Over a 14.5 kg battery in a mobile robot we need a cross member that holds it down and keeps the two side supports from spreading.

Each support ends in a level flange, 40 mm long and reaching from 136 to 160 mm off the centreline, with an M4 nut at 152 mm. The battery's top is 7.5 mm below the flanges. Two sponge pads, 40 x 40 mm and 10 mm thick when free, go between, centred 112 mm to each side. A plastic roof lies 8 mm above the flanges and must slide off without touching anything. The supports are folded sheet, so expect their nuts to be up to 1 mm off in total.

Rough floors can throw the battery upward with twice its weight. 300 a year.

With 8 mm under the roof there is no room for a folded section, so this is a flat bar of 3.04 mm mild steel, cut by laser. With low screw heads it takes 5.2 mm.

It is 320 mm long and 40 mm wide, the size of the flanges and the pads. The pads press only 40 mm inside the screws. Twice the battery's weight is 284 N, half on each pad, so the bar sees 142 x 40 = 5.7 N m, or 92 MPa. A flat bar is enough.

The flat underside squeezes the 10 mm pads to 7.5 mm, so they hold the battery without rattling and still let it slide out. The holes are 5.5 mm for M4, which takes up the supports' error. Once tightened, the bar ties them together. The corners are rounded by 4 mm for the fitter's hands.

CAD program (CadQuery, mm):

```python
"""Battery strap. Ties the tray's cheeks together, and holds the battery down by two foam pads."""

import cadquery as cq

STOUT = 3.04
CLEAR = {3: 3.4, 4: 4.5, 5: 5.5, 6: 6.6, 8: 9, 10: 11}
BATTERY = (134, 272, 186)
STRAP_X = 398
STRAP_W = 40
STRAP_FOOT = 24
SIDES = (-1, 1)
STRAP_SCREWS = [(STRAP_X, side * (BATTERY[1] / 2 + STRAP_FOOT - 8)) for side in SIDES]

strap = (
    cq.Workplane("XY")
    .box(STRAP_W, BATTERY[1] + 2 * STRAP_FOOT, STOUT, centered=(True, True, False))
    .edges("|Z")
    .fillet(4)
    .faces(">Z")
    .workplane(origin=(0, 0, STOUT))
    .pushPoints([(0, y) for _, y in STRAP_SCREWS])
    .hole(CLEAR[5])
)

result = strap
```
